- Shows the robot's name on the side of its forearm, readable across a paint shop.
- Seat: a flat milled on the crest of a curved aluminium cover, 151 mm long and 58 mm wide. It lies 0.8 mm below the crest, and the plate may not stand above that.
- The cover is about 2.6 mm thick there and holds purge air. It can be thickened locally, but not pierced.
- The rental firm renames units, so the plate must come off without heat or solvent and leave the seat clean.
- The forearm swings at up to 450°/s, in overspray, and is wiped with solvent.
- Quantity: 200 each year.

A plate that is exchanged without heat or solvent can't be glued, so it is screwed. Four 2.9 mm holes for M2.5 screws stand 141 × 30 mm apart, 4 mm from the edges. The cover needs thickening only at those four places, for blind threads.

The sheet is 0.8 mm thick, which brings its face level with the cover's crest. At 149 mm it has 1 mm of play at each end of the seat. Its 38 mm height leaves a band about 25 mm high between the screw heads for the letters.

Aluminium 5052 doesn't corrode against the aluminium cover. The blank is laser cut, holes included, and painted. Corners have a 2 mm radius so that they don't catch a cleaning cloth.

CAD program (FreeCAD, mm):

```python
"""Name plate."""

import FreeCAD as App
import Part
from FreeCAD import Vector

CLEARANCE = {2.5: 2.9, 3: 3.4, 4: 4.5, 5: 5.5, 6: 6.6, 8: 9, 10: 11}


def grid(us, vs):
    return [(u, v) for u in us for v in vs]


NAME_PLATE, PLATE_THICK = (202, 351, -22, 16, 2), 0.8
NAME_SCREWS = 2.5, grid((206, 347), (-18, 12))

u0, u1, v0, v1, r = NAME_PLATE
thick = PLATE_THICK
size, points = NAME_SCREWS

plate = Part.makeBox(u1 - u0, v1 - v0, thick, Vector(u0, -v1, 0))
corners = [e for e in plate.Edges if e.BoundBox.ZLength > thick / 2]
plate = plate.makeFillet(r, corners)

holes = [Part.makeCylinder(CLEARANCE[size] / 2, thick + 2, Vector(u, -v, -1)) for u, v in points]

result = plate.cut(holes)
Part.show(result)
```
